On a robot's last joint, something must join the reducer's output to the tool nose and hold a Ø8 cable tube on the axis. The output is Ø49, with eight M3 threads on Ø43, 4.5 mm deep. Its face stands 2 mm proud of the reducer's fixed housing, on which lies a fixed cap with a Ø53 bore. In its middle, six M2 screw heads on Ø15.5 turn at motor speed and stand 0.5 mm above the output's face. The nose is Ø52 outside, centres on Ø37, and is held from the front by six M3 screws and one Ø4 dowel on Ø30, the screws at 75, 105, 165, 195, 255 and 285° and the dowel at 135°; its seat is 7 mm above the output. Peak torque is 16 N m, and a 5 kg load sits up to 131 mm in front of that seat. We need 20 a year.

The nose covers the heads of the output's screws, so the flange has two levels. A 2 mm plate takes eight short M3 screws into the output. A Ø37 boss rises from it to 7 mm, with the nose's threads and dowel inside it, and just clears the screw heads round its foot.

A 1.5 mm skirt fits over the output's Ø49 rim and centres the part. Under the boss, a relief of Ø22 × 1.5 keeps 1 mm from the spinning M2 heads. The tube is bonded in a Ø8 bore.

At peak torque each nose screw's place carries 16 / (0.015 × 6) = 178 N. The load bends the joint with 49 N × 0.131 m = 6.4 N m. With only 2 mm under the heads, small threads and a pressed dowel, I choose 42CrMo4 over aluminium. It is turned from tempered bar, drilled, tapped, reamed and blackened.

CAD program (build123d, mm):

```python
"""Tube flange 14. J7's tube flange, which also carries the nose; z = 0 on the output."""

import math
from types import SimpleNamespace as Sizes
from build123d import *

SHOULDER_Z = 450  # J2 above the bench
FIT = 0.04  # a pilot is this much under its H7 bore
TIGHT = 0.02  # the hole that grips a hardened dowel, or one that isn't shut in at both ends, is reamed this much under it
PILOT = 2.5  # length of a short pilot
WALL = 4.5  # of the cast links
THREAD = {  # pitch, tap drill, clearance hole, counterbore and its depth, head of ISO 4762, key
    2: Sizes(pitch=0.4, core=1.6, clear=2.2, bore=4.2, sink=2.2, head=3.8, key=1.5),
    2.5: Sizes(pitch=0.45, core=2.05, clear=2.9, bore=5, sink=2.8, head=4.5, key=2),
    3: Sizes(pitch=0.5, core=2.5, clear=3.4, bore=6, sink=3.3, head=5.5, key=2.5),
    4: Sizes(pitch=0.7, core=3.3, clear=4.5, bore=7.5, sink=4.5, head=7, key=3),
    5: Sizes(pitch=0.8, core=4.2, clear=5.5, bore=10, sink=6, head=8.5, key=4),
    6: Sizes(pitch=1, core=5, clear=6.6, bore=11, sink=7, head=10, key=5),
    10: Sizes(pitch=1.5, core=8.5, clear=11, bore=20, sink=11, head=16, key=8),
}
ROUND = 0.54  # the fullness of a round section
SHOULDER = Sizes(
    name="Shoulder", half_in=49.5, floor=73, crown=(32, 52), corner=7, edge=4, wall=5,
    rows=[(0, 88.5, 88.5, 88.5, 2, ROUND), (25, 86, 86, 86, 2, ROUND), (50, 84.2, 84.2, 83.5, 3, ROUND), (70, 84, 84, 79, 8, ROUND),
          (90, 84, 84, 70.5, 27, 0.58), (110, 84, 84, 64.5, 54, 0.72), (132, 84, 84, 66.5, 63.5, 0.86), (143, 84, 84, 69, 66.5, 0.87), (156, 84, 84, 69.5, 67.5, 0.88)],
    plate=134, plate_t=6.5, pcd=124, m=4, sunk=10, proud=16, depth=11, cap=76, cap_seat=72, plug=(5, 6),
    web=6, hub_screw=14, spigot=4.5, faced=144, boss=84, lip_id=140, lip_h=6, rim_h=7, way=11, way_z=59, well=30, screw=35, cable=5)
ELBOW = Sizes(
    name="Elbow", z=189, half_in=43, floor=24, crown=None, corner=9, edge=3, wall=WALL,
    rows=[(0, 67, 67, 67, 2, ROUND), (14, 69, 66.5, 66.5, 4, ROUND), (36, 74.5, 65, 63, 16, 0.6), (60, 75, 64, 60, 37, 0.68),
          (85, 75, 64, 58.5, 51, 0.8), (105, 75, 64, 58, 55.5, 0.86), (126, 75, 64, 58, 56, 0.86)],
    plate=111, plate_t=5, pcd=103, m=3, sunk=8, proud=12, depth=8, cap=62, cap_seat=59, plug=(4, 4), web=3.5, hub_screw=12, spigot=3,
    root_pcd=88, root_m=5, root_screw=25, root_depth=11.5, pilot=124, pad=(33, 29), faced=120, way=16, cable=5)
WRIST = Sizes(
    name="Wrist", z=161, half_in=35, floor=28, crown=None, corner=12, edge=2.5, wall=4,
    rows=[(0, 53, 53, 53, 2, ROUND), (14, 53.5, 53.2, 53, 3, ROUND), (32, 57, 55, 52.5, 10, 0.57), (50, 58, 56, 52.5, 29, 0.66),
          (72, 58, 56, 53.5, 47, 0.8), (90, 58, 56, 54, 51.5, 0.87), (104, 58, 56, 54, 52, 0.88)],
    plate=101, plate_t=5, pcd=93, m=3, sunk=8, proud=12, depth=8, cap=54, cap_seat=51, plug=(4, 4), web=3.5, hub_screw=12, spigot=3,
    root_pcd=63, root_m=4, root_screw=30, root_depth=10.6, pilot=96, pad=(25, 20), faced=127, way=12, cable=4)
DOWEL = Sizes(d=4, length=10, angle=90)  # clocks a link on its reducer, and a fork on its output ring
ELBOW_HOOD = Sizes(r=48, tail=26, foot=62, top=78, h=12, edge=4, ears=(-43, 41))
WRIST_HOOD = Sizes(r=43, tail=20, foot=54, top=96, h=21, edge=4, ears=(-51, 27))
UPPER = Sizes(half=48, drum=61, flare=68, neck=(46, 56), blend=9, tube=67, step=82, round=5, waist=28)
FORE = Sizes(half=41.5, drum=53, flare=56.5, neck=(40, 48), blend=7, tube=53, step=87, round=5, waist=19)
HAND = Sizes(
    half=33.5, wall=4, faced=136,
    rows=[(0, 33.5, 33.5, 57.5, 51, 0.87), (25, 33.5, 33.5, 54.5, 47, 0.87), (50, 33.5, 33.5, 45.5, 34, 0.86), (70, 33.5, 33.5, 37, 14, 0.7),
          (84, 35.5, 35.5, 36.5, 3, ROUND), (100, 37.3, 37.3, 37.3, 1.5, ROUND), (116, 37.5, 37.5, 37.5, 1.5, ROUND)])
J3_RINGS = Sizes(od=134, bright=14, dark=17, seal=(100, 110, 5), skirt=92, recess=76, stop_pcd=120, stop_z=21, track=(96, 122), window=118, buffer=(12, 20))
J5_RINGS = Sizes(od=106, bright=10, dark=13, seal=(88, 98, 5), skirt=83, recess=54, stop_pcd=76, stop_z=19.5, track=(72, 94), window=76, buffer=(10, 15))
ROLL_STOP = Sizes(at=171, d=6, length=24, slack=6.1, groove=7, roof=1.5, corner=2.2, window=4, window_to=15, buffer_at=20, play=0.15)  # window_to, buffer_at: degrees from the dog
RING = Sizes(lip=2.5, gap=0.5, web=7.5, screw=20, hub_screw=16, relief=0.2)
NOSE = Sizes(d=52, z=137, ring=44, ring_z=141, clock=90, skirt=49.2, pilot=1.5, pcd=30, screws=(75, 105, 165, 195, 255, 285), pin=135, m=3, screw=12, web=5.5,
             seat_bore=23)
LARGE_PORT = Sizes(series="Harwin Datamate L-Tek", amps=3, pitch=2, ends=6.1, h=5.6, mated=9, tails=5, pin=0.5, hole=0.8, columns=9, mouth=6, y=22, rise=3.5, grams=2)
SMALL_PORT = Sizes(series="Harwin Gecko", amps=2, pitch=1.25, ends=5.3, h=4.9, mated=8, tails=4, pin=0.4, hole=0.55, columns=8, mouth=6, y=15.5, rise=3, grams=1)
LEAD_PORT = Sizes(columns=8, tails=3)  # motor, thermistor and brake
LARGE = Sizes(name="large", tail=20, shoulder=22, hexagon=17, end=16.6, bearing=(20, 32, 7), race=23.8, bearing_name="6804", wave=1.6, washer=(26.4, 31.6, 0.4), preload=50,
              brake=54, brake_l=14, brake_pcd=47, brake_m=4, brake_screw=16, brake_watts=7, disc=39, skirt=(56.5, 70), window=25.5, bridge=19, flat=29.5, board_pcd=63, board_hole=14,
              lead_r=31.5, port=LARGE_PORT, grams=Sizes(washer=0.7, brake=175, disc=22))
SMALL = Sizes(name="small", tail=17, shoulder=19.4, hexagon=14.5, end=13.8, bearing=(17, 26, 5), race=19.9, bearing_name="6803", wave=1.2, washer=(21.4, 25.6, 0.3), preload=30,
              brake=43, brake_l=12, brake_pcd=37.5, brake_m=3, brake_screw=12, brake_watts=4, disc=30, skirt=(46.8, 56), window=16, bridge=16, flat=24.4, board_pcd=51.2, board_hole=12,
              lead_r=25.9, port=SMALL_PORT, grams=Sizes(washer=0.3, brake=95, disc=11))
TUBE_13 = Sizes(d=13, bore=11.4, bush=15, bush_l=10, grams=3.3)
TUBE_10 = Sizes(d=10, bore=8.4, bush=12, bush_l=10, grams=2.6)
TUBE_8 = Sizes(d=8, bore=6.5, bush=10, bush_l=10, grams=2.1)
ROD_5 = Sizes(d=5, bore=3, bush=7, bush_l=8, grams=1.1, length=110)  # solid; bore: the hole in its encoder hub
TUBE_FLANGE = Sizes(t=1.5, h=4.5, gap=1, wall=2, head=2)  # lies under the output screws and bridges the input shaft; the tube's head sits on it
MOTOR_85 = Sizes(od=85, stack=13, winding=5.5, gap_d=63, bore=51, rim=2.2, slots=18, poles=20, torque=1.4, watts=350, grams=(164, 158, 121))
MOTOR_70 = Sizes(od=70, stack=10, winding=5, gap_d=51, bore=40, rim=2, slots=18, poles=20, torque=0.75, watts=270, grams=(89, 103, 72))
MOTOR_50 = Sizes(od=50, stack=8, winding=4, gap_d=35, bore=26, rim=1.6, slots=18, poles=20, torque=0.25, watts=130, grams=(40, 43, 33))
MOTOR = Sizes(gap=0.6, overhang=2, magnet=2.5, back=4.5, room=1, shoulder=1, lead=1.6)  # overhang: magnets beyond the stack; back: from the reducer to them
SIZE_25 = Sizes(name="25", od=115, ft=9, pcd=102, n=12, m=4, screw=20, body=90, depth=27.5, out_z=21, out_d=76, out_pcd=56, out_n=8, out_m=6, out_depth=10,
                bore=29, shaft=35, in_d=42, in_l=6, in_pcd=35.5, in_m=3, in_screw=10, web=6, motor=MOTOR_85, rear=LARGE, tube=TUBE_13)
SIZE_20 = Sizes(name="20", od=95, ft=8, pcd=84, n=12, m=3, screw=16, body=74, depth=25.5, out_z=19, out_d=62, out_pcd=46, out_n=8, out_m=4, out_depth=8,
                bore=21, shaft=26, in_d=34, in_l=6, in_pcd=27.5, in_m=3, in_screw=10, web=6, motor=MOTOR_70, rear=LARGE, tube=TUBE_13)
SIZE_17 = Sizes(name="17", od=84, ft=7, pcd=74, n=12, m=3, screw=16, body=64, depth=17, out_z=17, out_d=54, out_pcd=38, out_n=8, out_m=4, out_depth=8,
                bore=14, shaft=17, in_d=27, in_l=3, in_pcd=22.2, in_m=2, in_screw=16, web=13.5, motor=MOTOR_50, rear=SMALL, tube=TUBE_10)
SIZE_14 = Sizes(name="14", od=70, ft=18.5, pcd=64, n=8, m=3, screw=30, body=55, depth=2, out_z=20.5, out_d=49, out_pcd=43, out_n=8, out_m=3, out_depth=4.5,
                bore=11, in_pcd=15.5, in_m=2, in_screw=10, in_depth=6, motor=MOTOR_50, rear=SMALL, tube=TUBE_8)
ADAPTER = Sizes(t=2, skirt=1.5, boss=37, h=7, relief=22, screw=6)  # J7's tube flange, which brings the output's screw circle in to the nose's
SIZE_32 = Sizes(name="32", od=114, ft=49.5, pcd=100, n=12, m=5, screw=65, ties=(15, 165, 195, 345), tie=55, depth=0, out_z=59, out_d=50, out_pcd=40, out_n=8, out_m=6,
                out_depth=9.5, pins=(0, 90, 180, 270), pin_d=5, pin_l=30, motor=MOTOR_85, rear=LARGE, tube=ROD_5)
GEAR_CASE = Sizes(flange=6, skirt=4.5, room=86, spigot=88, top=60, washer=3, plate_hole=12)
HOUSING = Sizes(flange=3, sleeve=2, wall=3, end_play=0.5, lip=0.8, floats=0.4)  # floats: the rear bearing's outer ring, behind its lip
ENCODER = Sizes(gap=0.7, web=4, between=0.8, hub=4.5, disc=1.3, air=1.4, seat=3.7, collar=0.8, rotor=(30, 44), output=(15, 29), m=2.5, screw=4, thread=5, access=2.7)
SUPPORT_BIG = (88.9, 101.6, 6.35)  # thin section bearings opposite the pitch drives
SUPPORT_SMALL = (76.2, 88.9, 6.35)
SUPPORT = Sizes(wall=2.5, shoulder=2, end_play=0.4, sunk=0.5, window=14, hole_x=68.5, race=2.2)
J1_SEAT, J2_SEAT, J4_SEAT, J6_SEAT, J7_SEAT = 15, 12, 35, 29, 99
for r in (SIZE_32, SIZE_25, SIZE_20, SIZE_17, SIZE_14):  # heights along a cartridge
    r.rotor_z = -r.depth - (HOUSING.end_play if r is SIZE_14 else MOTOR.back)
    r.rotor_end = r.rotor_z - r.motor.stack - 2 * MOTOR.overhang
    r.stack_z = r.rotor_z - MOTOR.overhang
    r.stack_end = r.stack_z - r.motor.stack
    r.wall_z = r.stack_end - r.motor.winding - MOTOR.room
    r.bearing_z = r.wall_z - HOUSING.lip - HOUSING.floats
    r.brake_z = r.bearing_z - r.rear.bearing[2] - r.rear.wave
    r.ring_z = r.brake_z - r.rear.brake_l - ENCODER.gap
    r.tail_z = r.ring_z - ENCODER.web
    r.hub_z = r.tail_z - ENCODER.between
    r.tube_z = r.hub_z - ENCODER.seat
    r.disc_z = r.hub_z - ENCODER.hub - ENCODER.disc
    r.board_z = r.disc_z - ENCODER.air
    r.barrel = r.motor.od + 2 * HOUSING.wall
for r in (SIZE_25, SIZE_20, SIZE_17, SIZE_14):
    r.flange, r.sleeve, r.ties, r.pins, r.pin_d = HOUSING.flange, r.body + 2 * HOUSING.sleeve, (), (DOWEL.angle,), DOWEL.d
for r in (SIZE_25, SIZE_20, SIZE_17):  # the closed units; link_z and hole: where the next link bears, and its opening; neck_z: where the tube's head sits
    r.input_z = -r.depth - r.in_l
    r.head_z = r.input_z - r.web
    r.link_z, r.neck_z, r.hole = r.out_z + TUBE_FLANGE.t, r.out_z + TUBE_FLANGE.h, r.shaft + 2 * (TUBE_FLANGE.gap + TUBE_FLANGE.wall) + 1
SIZE_14.link_z = SIZE_14.neck_z = SIZE_14.out_z + ADAPTER.h
for rear in (LARGE, SMALL):  # widths of the bus and the motor socket
    rear.port.w, rear.lead_port = ((n - 1) * rear.port.pitch + rear.port.ends for n in (rear.port.columns, LEAD_PORT.columns))
SIZE_32.flange, SIZE_32.sleeve, SIZE_32.link_z, SIZE_32.hole = GEAR_CASE.flange, SIZE_32.barrel, SIZE_32.out_z, GEAR_CASE.plate_hole
for rings, r, fork in ((J3_RINGS, SIZE_20, ELBOW), (J5_RINGS, SIZE_17, WRIST)):  # heights of a roll joint's rings
    rings.reducer, rings.fork = r, fork
    rings.top = r.ft + RING.lip + rings.seal[2]
    rings.face = rings.top + RING.gap + rings.dark
    rings.seat = fork.z - rings.face
    rings.end = rings.seat + rings.top - rings.bright - 0.1
    rings.pin_z = rings.stop_z - RING.gap - ROLL_STOP.length
    rings.nose_z, rings.track_z = min(rings.top + RING.gap, r.out_z - PILOT), rings.stop_z + ROLL_STOP.roof
for fork, drum, r, seat, bearing in ((SHOULDER, UPPER, SIZE_32, J2_SEAT, SUPPORT_BIG), (ELBOW, FORE, SIZE_20, J4_SEAT, SUPPORT_BIG), (WRIST, HAND, SIZE_17, J6_SEAT, SUPPORT_SMALL)):
    fork.drum, fork.reducer, fork.seat, fork.bearing, fork.bore = drum, r, seat, bearing, r.od + 1
    fork.length, fork.cable_x, fork.drive_x, fork.cheek = fork.rows[-1][:4]
    fork.bearing_x = SUPPORT.sunk - drum.half
    fork.plate_h = fork.drive_x - seat - r.link_z
    fork.master = fork.plug[0] - 1
    fork.recess = fork.plate + 0.4
    fork.ring_l = fork.cable_x + fork.bearing_x + bearing[2]
    fork.groove_z = bearing[2] / 2 - fork.ring_l
    drum.fork = fork
UPPER.rings, FORE.rings = J3_RINGS, J5_RINGS
SHOULDER.z = SHOULDER_Z - SHOULDER.length
SHOULDER.output_z = J1_SEAT + SIZE_25.out_z
SHOULDER.link_z = J1_SEAT + SIZE_25.link_z
SHOULDER.screw_z = SHOULDER.output_z + SHOULDER.screw - SIZE_25.out_depth + 1.5
ELBOW.hood, WRIST.hood = ELBOW_HOOD, WRIST_HOOD


def polar(pcd, angles):
    """Points on a bolt circle."""
    return [(pcd / 2 * math.cos(math.radians(a)), pcd / 2 * math.sin(math.radians(a))) for a in angles]


def spread(n, phase=None):
    """n even angles, by default half a step off the x axis."""
    return [(180 / n if phase is None else phase) + 360 * k / n for k in range(n)]


def chamfered(corners):
    """A half section from corners (diameter, z) or (diameter, z, chamfer), as points (radius, z)."""
    points, out = [Vector(c[0] / 2, c[1]) for c in corners], []
    for k, (p, corner) in enumerate(zip(points, corners)):
        ends = [p + (q - p).normalized() * corner[2] for q in (points[k - 1], points[(k + 1) % len(points)])] if len(corner) > 2 else [p]
        out += [(round(e.X, 4), round(e.Y, 4)) for e in ends]
    return out


def turned(section):
    """The sketch of a turned piece's half section."""
    with BuildSketch(Plane.XZ) as sketch:
        with BuildLine():
            Polyline(*chamfered(section), close=True)
        make_face()
    return sketch.sketch


def output_holes(r):
    return polar(r.out_pcd, spread(r.out_n))


NOSE_SCREWS, NOSE_PIN = polar(NOSE.pcd, NOSE.screws), polar(NOSE.pcd, [NOSE.pin])


def adapter_section():
    r, a = SIZE_14, ADAPTER
    return [(r.tube.d, TUBE_FLANGE.t), (a.relief, TUBE_FLANGE.t), (a.relief, 0), (r.out_d, 0), (r.out_d, -a.skirt, 0.3), (NOSE.d, -a.skirt), (NOSE.d, a.t, 0.3),
            (a.boss - FIT, a.t), (a.boss - FIT, a.h, 0.3), (r.tube.d, a.h, 0.3)]


with BuildPart() as flange:
    revolve(turned(adapter_section()), Axis.Z)
    with Locations(*output_holes(SIZE_14)):
        Hole(THREAD[SIZE_14.out_m].clear / 2)
    with Locations(*NOSE_SCREWS):
        Hole(NOSE.m / 2)
    with Locations(*NOSE_PIN):
        Hole((DOWEL.d - TIGHT) / 2)

result = flange.part
```
